Three of these hold a silicon wafer while a flat metal chuck sinks away beneath it, so that a thin paddle can reach under. Heights are from the top face of the hub that carries them.

- The hub is bronze, with three holes 2.9 mm in diameter and 8 mm deep on a 38 mm circle.
- The wafer must rest 19.5 mm above the hub's top face.
- The chuck slides up and down 12 mm round the pins, through holes of 3.6 mm, and turns with the hub. It must never rub on them.
- The chuck is a measuring terminal and the hub is part of the machine's metalwork; the pins must not join them.
- Load: a 28 g wafer shared by three pins. No scratches or metal traces on the silicon.
- Clean room, 18 to 25 °C.
- 180 a year.

The load is only 0.28 N / 3 = 0.09 N a pin, so contact with the wafer and insulation choose the material. PEEK insulates, leaves no metal on silicon, and is sold as 3 mm rod, which only needs grinding to size, cutting, facing and chamfering.

The rod is ground to 2.91 mm in diameter over its whole length. Left at 3 mm, it would have 0.1 mm of interference in the 2.9 mm hole, which is too much. That squeezes the PEEK by 3.3%, enough to make it yield at about 120 MPa, and with a friction of 0.2 the seat then asks for 0.2 x 120 x π x 2.9 x 8 = 1,700 N. A 3 mm pin crushes at 120 x 7.07 = 850 N, before it is home. The 0.01 mm of interference that the grinding leaves presses with 20 MPa and asks for about 300 N, and the pin still needs no screw or glue. In the chuck's 3.6 mm hole the rod leaves 0.345 mm all round.

The length is 8 mm of seat plus 19.5 mm of reach, 27.5 mm in all. Both ends have the same 0.3 mm chamfer. Its 2.3 mm end face enters the hole easily, takes the sharp edge off the wafer's support, and lets the pin go in either way up.

The model, in OpenSCAD:

```openscad
// Lift pin. z = 0 is its lower end, 8 mm below the hub's top face.

$fn = 96;

PIN_D = 2.91;  // ground from 3 mm rod, a press fit in the hub's 2.9 mm holes
PIN_L = 27.5;

// A round with a lead-in at both ends.
module pin(d, l, lead = 0.5) {
    r = d / 2;
    rotate_extrude()
        polygon([
            [0, 0], [r - lead, 0], [r, lead],
            [r, l - lead], [r - lead, l], [0, l]
        ]);
}

pin(PIN_D, PIN_L, 0.3);
```
